In a tablet press, this part lifts and lowers the cam that sets the fill depth. A screw below drives it.

Heights are from the foot of its housing, at 14 mm fill.
- Housing: greased 36 mm bore from 100 to 275.
- Screw: M24, turning in place, thread from 116 to 172; a collar on it reaches up to 108.
- Cam: 22 mm wide, underside at 314, with a 14 mm hole 14.5 mm deep. It reaches up to 91 mm to one side and runs in a 24 mm slot, which over this part begins at 312.
- Travel: 8 mm up and 6 mm down, for fills of 6 to 20 mm. The part must stop at both ends and must not turn.
- For this, an 8 mm screw reaches in from the side at height 235, to 14.2 mm from the axis.
- Load: 200 N downward on the cam, anywhere along it.
- Two per press, 120 a year.

A load at the cam's far end tips the plunger by 200 N × 91 mm = 18 N·m. A long guide answers that: the 36 mm body starts at height 130, so 145 mm of it sits in the bore and the side force is about 126 N. It is ground to 35.95 mm to slide without rocking much.

The body ends at 300, and a 22 mm neck carries on to the cam. At full lift the body reaches 308 and stays below the 24 mm slot, which only the neck can enter. A 14.05 mm pin presses into the cam, and the neck's shoulder takes the load.

One slot does two jobs. It is 8.1 mm wide and lets the side screw travel 14 mm, so its ends limit the fill. Its 0.1 mm of play, 16 mm from the axis, grows to 0.6 mm at the cam's tip, less than the 1 mm gap beside the cam.

The M24 thread is at least 50 mm deep and takes in the screw even at the lowest setting. C45, turned from bar, is ample for 200 N.

The part in OpenSCAD (millimetres):

```openscad
// Dosing plunger. z = 0 is its lower end, 130 above the foot of its housing at 14 mm fill.
// DOSING_CAM_Z, PLUNGER_Z and PLUNGER_STOP_Z are heights above the floor, where the housing's foot is at 680.

$fn = 96;

eps = 0.01;

RUN = 0.05;  // play of a running fit, off the shaft
FILL = 14;
FILL_RANGE = [6, 20];
TONGUE_W = 22;
DOSING_CAM_Z = 994;
PLUNGER_Z = 810;
PLUNGER_STOP_Z = 915;
PLUNGER_D = 36;

top = DOSING_CAM_Z - PLUNGER_Z;
lead_in = 1;
edge = 0.5;
pin_d = 14.05;
thread_d = 24;
thread_pitch = 3;
thread_depth = 55;
slot_w = 8.1;
slot_floor = 14;  // off the axis

// A blind thread, upwards from z = 0; its core hole goes three pitches deeper.
module tap(d, pitch, depth) {
    translate([0, 0, -eps])
        cylinder(d = d, h = depth + eps);
    translate([0, 0, -eps])
        cylinder(d = d - pitch, h = depth + 3 * pitch + eps);
}

// The turned piece: its ends have a lead-in, its shoulders a chamfered edge.
module shaft() {
    r = (PLUNGER_D - RUN) / 2;
    tongue_r = TONGUE_W / 2;
    pin_r = pin_d / 2;
    shoulder = top - 14;
    end = top + 13;
    rotate_extrude()
        polygon([
            [0, 0],
            [r - lead_in, 0],
            [r, lead_in],
            [r, shoulder - edge],
            [r - edge, shoulder],
            [tongue_r, shoulder],
            [tongue_r, top - edge],
            [tongue_r - edge, top],
            [pin_r, top],
            [pin_r, end - lead_in],
            [pin_r - lead_in, end],
            [0, end]
        ]);
}

// Keeps the plunger from turning and limits the fill.
module plunger_slot() {
    travel = FILL_RANGE[1] - FILL_RANGE[0];
    middle = PLUNGER_STOP_Z - PLUNGER_Z + (FILL_RANGE[0] + FILL_RANGE[1]) / 2 - FILL;
    translate([slot_floor, 0, middle])
        rotate([0, 90, 0])
            linear_extrude(5)
                hull()
                    for (x = [-travel / 2, travel / 2])
                        translate([x, 0])
                            circle(d = slot_w);
}

difference() {
    shaft();
    tap(thread_d, thread_pitch, thread_depth);
    plunger_slot();
}
```
